- Fixed half of a small hinge, on which a GPS mast folds forward by 92 degrees.
- Datum: centre of the base, x across, y to the rear, z up.
- Stands on a deck. M2 screws come up through it at (0, ±4) and reach 3.3 mm into the foot.
- Pivot: an M2 screw along x at z = 15.5.
- The mast's two strips straddle the foot with 7.2 mm between them. A friction washer, 5 mm across and 0.3 mm thick, lies on each side, pressed with 320 N.
- When the mast is pushed back, it levers the pivot upward with about 60 N.
- Only 500 are needed a year.

With threads from below and a bore across, this is a small block worth milling; 500 a year wouldn't repay a casting tool. 6061-T6 mills and taps well.

Its width follows from the brake: 7.2 mm less two washers is 6.6 mm, so the squeeze reaches the washers without bending the strips.

The base is 12.4 mm long, to hold the two screws 8 mm apart. From shoulders about 6 mm high it tapers to a rounded top of 2.8 mm radius about the pivot. This top is 5.6 mm across and so backs the whole 5 mm washer.

The base threads are 5.2 mm deep in 6 mm holes, so the screws can't bottom at 3.3 mm. The 60 N pull is light work for two M2 threads. The cross hole is 2.2 mm.

The part in FreeCAD (millimetres):

```python
"""Mast foot."""

import math
import FreeCAD as App
import Part
from FreeCAD import Vector

M2, M25, M3 = 2, 2.5, 3
PITCH, DRILL_POINT = {M2: 0.4, M25: 0.45, M3: 0.5}, 118
HOLE_M2 = 2.2
EDGE_BREAK, MOUTH = 0.2, 0.15
WASHER_M2 = (5, 0.3)
MAST_PIVOT = 15.5
MAST_GAP = 7.2
BLOCK_LENGTH, BLOCK_WALL, BLOCK_R = 12.4, 6, 2.8
BLOCK_SCREWS, BLOCK_THREAD, BLOCK_DRILL = (-4, 4), 5.2, 6


def polar(radius, angle):
    a = math.radians(angle)
    return Vector(0, radius * math.cos(a), radius * math.sin(a))


def belt(rounds):
    """The shape that a tight belt takes round circles (y, z, radius), which are listed anticlockwise."""
    runs = []
    for (ya, za, ra), (yb, zb, rb) in zip(rounds, [*rounds[1:], rounds[0]]):
        normal = math.degrees(math.atan2(zb - za, yb - ya) - math.acos((ra - rb) / math.hypot(yb - ya, zb - za)))
        runs.append((Vector(0, ya, za), ra, Vector(0, yb, zb), rb, normal))
    edges = []
    for (a, ra, b, rb, normal), following in zip(runs, [*runs[1:], runs[0]]):
        turn = (following[4] - normal) % 360
        start, end = a + polar(ra, normal), b + polar(rb, normal)
        middle, after = b + polar(rb, normal + turn / 2), b + polar(rb, following[4])
        edges.append(Part.LineSegment(start, end).toShape())
        edges.append(Part.Arc(end, middle, after).toShape())
    return Part.Face(Part.Wire(edges))


def tapped_hole(d, thread, drilled):
    """The room of a blind tapped hole, from its mouth at z = 0 upward."""
    core = (d - PITCH[d]) / 2
    point = core / math.tan(math.radians(DRILL_POINT / 2))
    mouth = Part.makeCone(d / 2 + MOUTH, d / 2, MOUTH)
    return mouth.multiFuse([
        Part.makeCylinder(d / 2, thread - MOUTH, Vector(0, 0, MOUTH)),
        Part.makeCylinder(core, drilled - thread, Vector(0, 0, thread)),
        Part.makeCone(core, 0, point, Vector(0, 0, drilled)),
    ])


width = MAST_GAP - 2 * WASHER_M2[1]
height = MAST_PIVOT

half, hole = BLOCK_LENGTH / 2, tapped_hole(M2, BLOCK_THREAD, BLOCK_DRILL)
outline = belt([(-half + EDGE_BREAK, EDGE_BREAK, EDGE_BREAK), (half - EDGE_BREAK, EDGE_BREAK, EDGE_BREAK), (half - BLOCK_R, BLOCK_WALL, BLOCK_R), (0, height, BLOCK_R), (-half + BLOCK_R, BLOCK_WALL, BLOCK_R)])
block = outline.translated(Vector(-width / 2, 0, 0)).extrude(Vector(width, 0, 0))
block = block.cut(Part.makeCylinder(HOLE_M2 / 2, width + 2, Vector(-width / 2 - 1, 0, height), Vector(1, 0, 0)))
for y in BLOCK_SCREWS:
    block = block.cut(hole.translated(Vector(0, y, 0)))

result = block
Part.show(result)
```
